An extension spring lies in the 6.4 mm gap between the two plates of a small slide and draws them back together along their travel. Each plate needs an anchor for one end loop.
- The plate has a 2.0 mm hole, square to the gap. The thinner plate is 4.4 mm thick, and its far face is ground and must stay clear.
- The spring's centre line runs midway, 3.2 mm from either plate.
- The spring wire is 0.55 or 0.65 mm; the smaller loop is 3.9 mm inside.
- The pull is up to 10 N, sideways on the anchor, and varies with every stroke.
- The opposite plate slides past the anchor's free end.
- The anchor must go in from the gap side and seat at a definite height.
- 2,400 are needed a year.

A small round part with a groove is bar-lathe work, and 303 stainless turns freely. The body is 2.6 mm in diameter, which passes through the 3.9 mm loop, and 5.8 mm long, which leaves 0.6 mm to the sliding plate.

A groove 0.8 mm wide, centred 3.2 mm above the shoulder, holds either wire on the spring's line. Its neck is 1.6 mm across.

Below the shoulder a 1.95 mm foot is bonded into the 2.0 mm hole. The shoulder sets the height, and the 4 mm foot stops 0.4 mm short of the thinner plate's ground face. The foot's root is the most loaded section: 10 N × 3.2 mm over 0.73 mm³ is 44 MPa, low for this steel.

CAD program (CadQuery, mm):

```python
"""Spring post."""

import cadquery as cq

EDGE = 0.3
FLANGE_H = 5.2
DECK_Z = 11.6
POST_D = 2.6
POST_L = 5.8
POST_NECK = 1.6
POST_GROOVE = 0.8
POST_FOOT = 1.95
POST_FOOT_L = 4
SPRING_Z = (FLANGE_H + DECK_Z) / 2

post = cq.Workplane("XY").circle(POST_D / 2).extrude(POST_L).faces(">Z").edges().chamfer(EDGE)
foot = cq.Workplane("XY").circle(POST_FOOT / 2).extrude(-POST_FOOT_L)
groove = (
    cq.Workplane("XY")
    .workplane(offset=SPRING_Z - FLANGE_H)
    .circle(POST_D)
    .circle(POST_NECK / 2)
    .extrude(POST_GROOVE / 2, both=True)
)

result = post.union(foot).cut(groove)
```
